Needed: the wheel that turns a gripper finger's crank, driven by a hardened steel worm. Datum: the wheel's axis, with the crank's arm at 0° and z = 0 on the worm's axis; mm.
- Turns on a 4.97 mm pin between lugs 16.8 apart.
- Worm: right-hand, single start, module 1, pressure angle 20°, pitch diameter 12, outside 14, 21.5 below the pin.
- The crank swings from 33° below level to 66° above.
- Crank: z 2.75 to 5.75, 9 mm bore, 12.5 hub radius. At radius 8.7 it has M2.5 screws at 110° and 230° and a 3 mm dowel at 30°.
- On the other side a lever with a 9 mm bore turns freely, from z −2.75 outward. It is grooved from radius 12.5 to 17.3, as far as z −4.2, to clear the rim.
- Tooth load: 360 N in use, 710 N in a knock.
- Greased, unsealed, dry air. 600 a year.

Bronze runs well against hardened steel, so I take phosphor bronze, turned, hobbed on its bore and then milled to a sector. The centre distance fixes the teeth: 2 × 21.5 − 12 = 31 at module 1.

The worm only ever meets the wheel between −57° and −156°. Teeth from −29° to −180° leave at least two spare at each end, and the rest is cut back to a plain hub of 12.8 mm radius.

The rim is 8 mm wide and hollowed round the worm, to spread the load. In a knock the root sees roughly 710 / (8 × 1 × 0.36) / 1.8 = 137 MPa with 1.8 teeth sharing.

Both faces are recessed inside the rim, leaving a 5.3 mm web. The crank sits in one recess and the lever's hub in the other, so rim, crank and lever fit between the lugs. The 9 mm hubs on both sides reach out to 8.3 mm, which guides the wheel with 0.1 mm of play at each end.

The model, in CadQuery:

```python
"""Worm wheel."""

from math import acos, atan, cos, degrees, pi, radians, sin, sqrt, tan

import cadquery as cq

LEVER_IN = 2.75
LEVER_BOSS = 8.3
CRANK_SCREW_R = 8.7
EDGE = 0.3
PIN = 5
PIN_PLAY = 0.03
MODULE, WHEEL_TEETH, WORM_PITCH_D, BACKLASH = 1, 31, 12, 0.1
LEAD, LEAD_ANGLE = pi * MODULE, degrees(atan(MODULE / WORM_PITCH_D))
WORM_R = WORM_PITCH_D / 2 + MODULE
WHEEL_BACK, WHEEL_FACE, WHEEL_HUB = 12.8, -2.55, 9
WHEEL_W, WHEEL_SPAN, THROAT_DEPTH = 8, (-180, -29), 0.5 * MODULE  # the toothed rim is wider than the plain back, and wraps the worm
TIGHT = -0.02


def polar(r, angle, origin=(0, 0)):
    return origin[0] + r * cos(radians(angle)), origin[1] + r * sin(radians(angle))


def level(z):
    return cq.Workplane("XY", origin=(0, 0, z))


def sink(d):
    """The countersink diameter of a reamed hole."""
    return round(2 * d) / 2 + 2 * EDGE


def flank(teeth, top, thinned, shift=0):
    """Root, middle and top of an involute flank of 20 degrees, as (radius, angle from the tooth's middle)."""
    pitch_r = MODULE * teeth / 2
    base, root = pitch_r * cos(radians(20)), pitch_r - 1.25 * MODULE + shift
    involute = lambda r: degrees(tan(acos(min(1, base / r))) - acos(min(1, base / r)))
    thickness = LEAD / 2 - thinned + 2 * shift * tan(radians(20))
    return [(r, degrees(thickness / 2 / pitch_r) + involute(pitch_r) - involute(r)) for r in (root, 0.53 * root + 0.47 * top, top)]


def tip_radius(teeth):
    return MODULE * (teeth / 2 + 1)


def fan(span, radius):
    """A sector as high as the wheel."""
    corners = [(0, 0), *[polar(radius, span[0] + (span[1] - span[0]) * k / 4) for k in range(5)]]
    return level(-LEVER_BOSS).polyline(corners).close().extrude(2 * LEVER_BOSS)


def rim(teeth, width):
    """The corners of a worm wheel's half section."""
    return [(tip_radius(teeth) + THROAT_DEPTH, side * width / 2) for side in (-1, 1)]


def throat(teeth):
    """The hollow of the rim round the worm."""
    return cq.Workplane("XZ").moveTo(tip_radius(teeth) + WORM_R, 0).circle(WORM_R).revolve(360, (0, 0, 0), (0, 1, 0))


def wrap(z):
    """How far the tooth gaps rise at a distance from the wheel's middle plane, as they curve round the worm."""
    return WORM_R - sqrt(WORM_R ** 2 - z ** 2)


def worm_teeth(wheel, teeth, width, span):
    """Cuts the gaps that a right-hand worm runs in, over a span of angles; they are spaced as if a tooth were centred on +x at z = 0."""
    step, twist = 360 / teeth, degrees(tan(radians(LEAD_ANGLE)) / (MODULE * teeth / 2))
    sections = []
    for z in [(width + 0.2) * k / 4 for k in range(-2, 3)]:
        side = flank(teeth, tip_radius(teeth) + THROAT_DEPTH + 0.05, BACKLASH, wrap(z))
        low, high = ([polar(r, twist * z + hand * (step / 2 - angle)) for r, angle in side] for hand in (-1, 1))
        section = (
            level(z)
            .moveTo(*low[0])
            .threePointArc(low[1], low[2])
            .threePointArc(polar(side[2][0] + 0.2, twist * z), high[2])
            .threePointArc(high[1], high[0])
            .close()
        )
        sections.append(section.val())
    gap = cq.Workplane(obj=cq.Solid.makeLoft(sections))
    for k in range(round(span[0] / step - 0.5), round(span[1] / step + 0.5)):
        wheel = wheel.cut(gap.rotate((0, 0, 0), (0, 0, 1), (k + 0.5) * step))
    return wheel


CRANK_SCREWS, CRANK_DOWEL = [polar(CRANK_SCREW_R, a) for a in (110, 230)], polar(CRANK_SCREW_R, 30)
WHEEL_HUB_R = (WHEEL_HUB - PIN_PLAY) / 2
WHEEL_PROFILE = [(0, -LEVER_BOSS), (WHEEL_HUB_R - EDGE, -LEVER_BOSS), (WHEEL_HUB_R, EDGE - LEVER_BOSS), (WHEEL_HUB_R, -WHEEL_W / 2), *rim(WHEEL_TEETH, WHEEL_W),
                 (WHEEL_HUB_R, WHEEL_W / 2), (WHEEL_HUB_R, LEVER_BOSS - EDGE), (WHEEL_HUB_R - EDGE, LEVER_BOSS), (0, LEVER_BOSS)]


def toothed_part(span, back):
    """Teeth over a span of angles, and a plain back."""
    start, end = (cq.selectors.NearestToPointSelector((*polar(back, a), 0)) for a in span)
    disc = level(-LEVER_BOSS).circle(back).extrude(2 * LEVER_BOSS)
    return fan(span, 40).union(disc).edges(start + end).fillet(1.6)


def wheel_blank():
    """One hub carries the crank, the other the base lever; both lie in recesses within the rim."""
    wheel = (
        cq.Workplane("XZ")
        .polyline(WHEEL_PROFILE)
        .close()
        .revolve(360, (0, 0, 0), (0, 1, 0))
        .cut(throat(WHEEL_TEETH))
        .intersect(toothed_part(WHEEL_SPAN, WHEEL_BACK))
    )
    toothed_rim = fan(WHEEL_SPAN, 40).cut(level(-LEVER_BOSS).circle(WHEEL_BACK).extrude(2 * LEVER_BOSS))
    for floor, side in ((LEVER_IN, 1), (WHEEL_FACE, -1)):
        recess = level(floor).circle(20).circle(WHEEL_HUB_R).extrude(side * LEVER_BOSS - floor)
        wheel = wheel.cut(recess.cut(toothed_rim))
    return (
        wheel
        .copyWorkplane(level(LEVER_BOSS))
        .pushPoints([(0, 0)])
        .cskHole(PIN, sink(PIN), 90)
        .copyWorkplane(level(LEVER_IN))
        .pushPoints(CRANK_SCREWS)
        .hole(2.5)
        .copyWorkplane(level(LEVER_IN))
        .pushPoints([CRANK_DOWEL])
        .cskHole(3 + TIGHT, sink(3 + TIGHT), 90)
    )


result = worm_teeth(wheel_blank(), WHEEL_TEETH, WHEEL_W, WHEEL_SPAN)
```
